Job: take the drive from the differential out to the planetary gears in one wheel hub. Distances are from the module's middle.

- A cross pin's surface lies at 6 mm.
- Side gear: internal spline, module 0.8, 21 teeth, from 15 to 25.7 mm.
- Differential case: 18.5 mm bore from 26 to 60 mm, which may support the shaft.
- Hub screw: a 19 mm hexagon socket right through it. The shaft is fitted and withdrawn from outside, through this socket.
- Three planets: 27 teeth, module 1.5, on a radius of 33.75 mm, from 141.5 to 157.5 mm. Their carrier is fixed, and their ring, of 72 teeth, turns the wheel. The hub needs 4:1.
- Hub cover: inner face at 160 mm.

Torque is 56 N·m continuous and 150 N·m at the peak, reversing often. The three planets must share it. It runs in oil. Make 400 a year.

A ratio of 4:1 to a ring of 72 needs a sun of 18 teeth, and I cut it on the shaft itself, which saves a joint inside the hub. The spline's outside is 18.4 mm, so that it passes the 19 mm hexagon.

The shaft is borne only at a journal from 44 to 58 mm, in the case. Beyond it, a slender waist of 14.6 mm leads to the sun, which is free to settle between its three planets and so shares the load among them. At 150 N·m the waist sees 16T/πd³ = 245 MPa.

No clip holds it: it runs from 6.5 to 159.5 mm, between the cross pin and the cover, with 0.5 mm at each end. A 10 mm stub on the sun's face meets the cover.

16MnCr5 is turned, hobbed at both ends and case hardened for the teeth. The journal is ground.

The part in build123d (millimetres):

```python
"""Half shaft. Splined in the side gear, borne in the case, and at its outer end the hub's floating sun."""

from math import acos, cos, degrees, pi, radians, sin, tan
from build123d import *

EDGE = 0.5  # lead-in chamfer
HUB_BEARING = (40, 62, 15, 12)
HUB_BEARING_Y = 93
HUB_RIB = 5
HUB_BEARING_END = HUB_BEARING_Y + 2 * HUB_BEARING[2] + HUB_RIB
CASE_ROOM = 26
SHAFT_MODULE, SHAFT_TEETH, HALF_SHAFT_D, HALF_SHAFT, SHAFT_JOURNAL = 0.8, 21, 14.6, (6.5, 159.5), (44, 58)
SUN_TEETH = 18
BACKLASH = 0.08
PLANET_W = 16
PLANET_WASHER_T = 1
HUB_MODULE = 1.5
HUB_CARRIER_FACES = (HUB_BEARING_END, 140.5)
HUB_PLANET_Y = HUB_CARRIER_FACES[1] + PLANET_WASHER_T


def polar(r, angle):
    return r * cos(radians(angle)), r * sin(radians(angle))


def outline(points):
    """A closed outline; a third number rounds that corner."""
    with BuildSketch() as sketch:
        with BuildLine():
            Polyline(*[p[:2] for p in points], close=True)
        make_face()
        for p in points:
            if len(p) > 2:
                fillet(sketch.vertices().sort_by_distance((*p[:2], 0))[0], p[2])
    return sketch.sketch


def chamfered(profile):
    """The corners of a turned profile: (r, z), (r, z, chamfer) or (r, z, 0, radius)."""
    points = []
    for before, p, after in zip(profile[-1:] + profile[:-1], profile, profile[1:] + profile[:1]):
        if len(p) == 3:
            points += [tuple(Vector(*p[:2]) + (Vector(*q[:2]) - Vector(*p[:2])).normalized() * p[2])[:2] for q in (before, after)]
        else:
            points.append((*p[:2], *p[3:]))
    return points


def half_section(profile):
    return Plane.XZ * outline(chamfered(profile))


def involute_flank(module, teeth, root, tip, thinning, steps=2):
    """Radius and half angle of a 20 degree tooth, from root to tip."""
    pitch, pressure = module * teeth / 2, radians(20)
    base = pitch * cos(pressure)
    start = max(root, base)

    def half_angle(r):
        roll = acos(min(base / r, 1))
        return degrees((pi * module / 2 - thinning) / (2 * pitch) + tan(pressure) - pressure - tan(roll) + roll)

    flank = [(r, half_angle(r)) for r in (start + (tip - start) * k / steps for k in range(steps + 1))]
    return ([(root, flank[0][1])] if root < base else []) + flank


def gear_outline(module, teeth, root, tip, thinning):
    """Spur teeth with one tooth on +x."""
    flank = involute_flank(module, teeth, root, tip, thinning)
    step, edges = 360 / teeth, []
    for middle in (step * k for k in range(teeth)):
        left, right = [[polar(r, middle + side * a) for r, a in flank] for side in (-1, 1)]
        arcs = [left[-3:], right[-3:], (left[-1], polar(tip, middle), right[-1]),
                (right[0], polar(root, middle + step / 2), polar(root, middle + step - flank[0][1]))]
        edges += [Edge.make_three_point_arc(*arc) for arc in arcs] + [Edge.make_line(*side[:2]) for side in (left, right) if len(side) > 3]
    with BuildSketch() as sketch:
        add(Face(Wire(edges)))
    return sketch.sketch


def tip_r(module, teeth):
    return module * (teeth / 2 + 1)


def root_r(module, teeth):
    return module * (teeth / 2 - 1.25)


def tooth_gaps(module, teeth, z):
    """What a hob takes out of a blank."""
    with BuildSketch() as sketch:
        Circle(tip_r(module, teeth) + 1)
        add(gear_outline(module, teeth, root_r(module, teeth), tip_r(module, teeth) + 0.1, BACKLASH), mode=Mode.SUBTRACT)
    return Plane.XY.offset(z) * sketch.sketch


def spur_gear(blank, module, teeth, start, end):
    with BuildPart() as part:
        revolve(half_section(blank), Axis.Z)
        extrude(tooth_gaps(module, teeth, start), end - start, dir=(0, 0, 1), mode=Mode.SUBTRACT)
    return part.part


SPLINE_R = tip_r(SHAFT_MODULE, SHAFT_TEETH)
HUB_SUN_R, HUB_SUN_END = tip_r(HUB_MODULE, SUN_TEETH), HUB_PLANET_Y + PLANET_W
SHAFT_WAISTS = [[(SPLINE_R, start), (HALF_SHAFT_D / 2, start + 4), (HALF_SHAFT_D / 2, end - 4), (SPLINE_R, end)]
                for start, end in ((CASE_ROOM, SHAFT_JOURNAL[0]), (SHAFT_JOURNAL[1], HUB_PLANET_Y - 1))]
HALF_SHAFT_BLANK = [(0, HALF_SHAFT[0]), (SPLINE_R, HALF_SHAFT[0], EDGE), *SHAFT_WAISTS[0], *SHAFT_WAISTS[1], (SPLINE_R, HUB_PLANET_Y), (HUB_SUN_R, HUB_PLANET_Y, EDGE),
                    (HUB_SUN_R, HUB_SUN_END, EDGE), (5, HUB_SUN_END), (5, HALF_SHAFT[1], EDGE), (0, HALF_SHAFT[1])]

with BuildPart() as part:
    add(spur_gear(HALF_SHAFT_BLANK, HUB_MODULE, SUN_TEETH, HUB_PLANET_Y, HUB_SUN_END))
    extrude(tooth_gaps(SHAFT_MODULE, SHAFT_TEETH, 0), SHAFT_WAISTS[0][1][1], dir=(0, 0, 1), mode=Mode.SUBTRACT)

result = part.part
```
